A floor scrubber's suction hose, 38 mm in bore, needs something to push onto at the squeegee. The squeegee's top plate is 4 mm stainless 304 with a 36 mm hole, and this part stands on it round the hole.

The hole's centre lies 249 mm behind a swing pivot, and the squeegee swings 30 degrees each way about it. For travel it tilts up by 7 degrees about a level axis 35 mm ahead of the pivot and 24 above the plate. The hose then rises past the lower edge of the robot's rear cover. That edge is 94 mm above the plate and 210 mm behind the pivot on the centre line, or 206 mm at 125 mm to the side. The hose is about 44 mm across outside and must not touch the edge anywhere in the swing.

Dirty water, grit and detergent pass through. The only load is the pull of the bent hose. Plan for 1,500 a year.

The hard case is the end of the swing. The hole's centre is then only 249 × cos 30 = 216 mm behind the pivot, 10 mm aft of the cover's edge. A hose rising straight up, 22 mm in radius, would run 12 mm into the cover.

So the stub leans 25 degrees aft. Over 94 mm of rise that carries the hose 44 mm along the arm, 38 of them straight aft at full swing, and leaves about 26 mm, or about 6 with the squeegee raised.

A length of 40 × 2 mm stainless tube does the job. Its 36 mm bore, cut at a slant, clears the whole hole, so no edge faces the grit, and the hose stretches over the outside and grips. The foot is sawn at 25 degrees, so the tube stands on its own mitre in the welding jig and needs no bend. From the middle of the mitre it is 45 mm long, enough for the hose's end. After deburring it is welded to the plate and passivated.

CAD program (OpenSCAD, mm):

```openscad
// Hose stub. It stands on its mitred end; the welding jig holds it leaning straight aft.
//
// Here it is drawn with the tube upright along z, from the middle of the mitre; the foot slants up toward +y, which is aft.

$fn = 96;

SUCTION_D = 40;
THIN = 2;
STUB_H = 45;
STUB_LEAN = 25;  // the stub leans aft, so that the hose clears the rear cover at the ends of the swing, raised too
eps = 0.01;

module tube() {
    translate([0, 0, -SUCTION_D])
        difference() {
            cylinder(d = SUCTION_D, h = SUCTION_D + STUB_H);
            translate([0, 0, -eps])
                cylinder(d = SUCTION_D - 2 * THIN, h = SUCTION_D + STUB_H + 2 * eps);
        }
}

// Everything below the mitre
module below_mitre() {
    rotate([STUB_LEAN, 0, 0])
        translate([-SUCTION_D, -SUCTION_D, -2 * SUCTION_D])
            cube(2 * SUCTION_D);
}

module stub() {
    difference() {
        tube();
        below_mitre();
    }
}

stub();
```
